- Keeps a strapped-on battery from sliding on a drone's deck; one lies on each side of the keel, mirrored.
- Datum: deck's upper face, x from the keel, y to the tail.
- The deck's edge runs straight at x = 17.5 from y = -60 to 25, with a 0.6 mm bevel.
- A shallow recess in the deck must stay uncovered. Its edge runs through (7, -55), (4.7, -18) and (7.5, 17.5), and a strip of it crosses at y = 17 to 20.
- The battery presses with up to 22 N on each pad if it rocks forward.
- Sun, damp, 0 to 40 °C.
- 100,000 a year, both sides together.

Grip and weather call for rubber, and a flat shape calls for a steel-rule die. EPDM stands sun and damp. The sheet is 2 mm thick.

The outline fills most of the flat strip beside the recess. Its outer side is straight at x = 16, inside the bevel, so no lip overhangs for a strap to peel. Its inner side follows the recess at 1 to 1.8 mm, and it ends 2 mm short of the cross strip. That leaves about 505 mm², and 22 N on it is only 0.04 MPa, so the rubber hardly sinks.

Both faces are plain, so a pad turned over fits the other side and one die makes all 100,000. The adhesive therefore goes on afterwards, on whichever face lies down. The corners have a 1 mm radius, since sharp ones lift first.

The part in CadQuery (millimetres):

```python
"""Side pad."""

import cadquery as cq

PAD_T, PAD_R = 2, 1
SIDE_PAD = [(7.8, -39.5), (16, -44), (16, 15), (8.3, 15), (6, -20)]


pad = (
    cq.Workplane("XY")
    .polyline(SIDE_PAD)
    .close()
    .extrude(PAD_T)
    .edges("|Z")
    .fillet(PAD_R)
)

result = pad
```
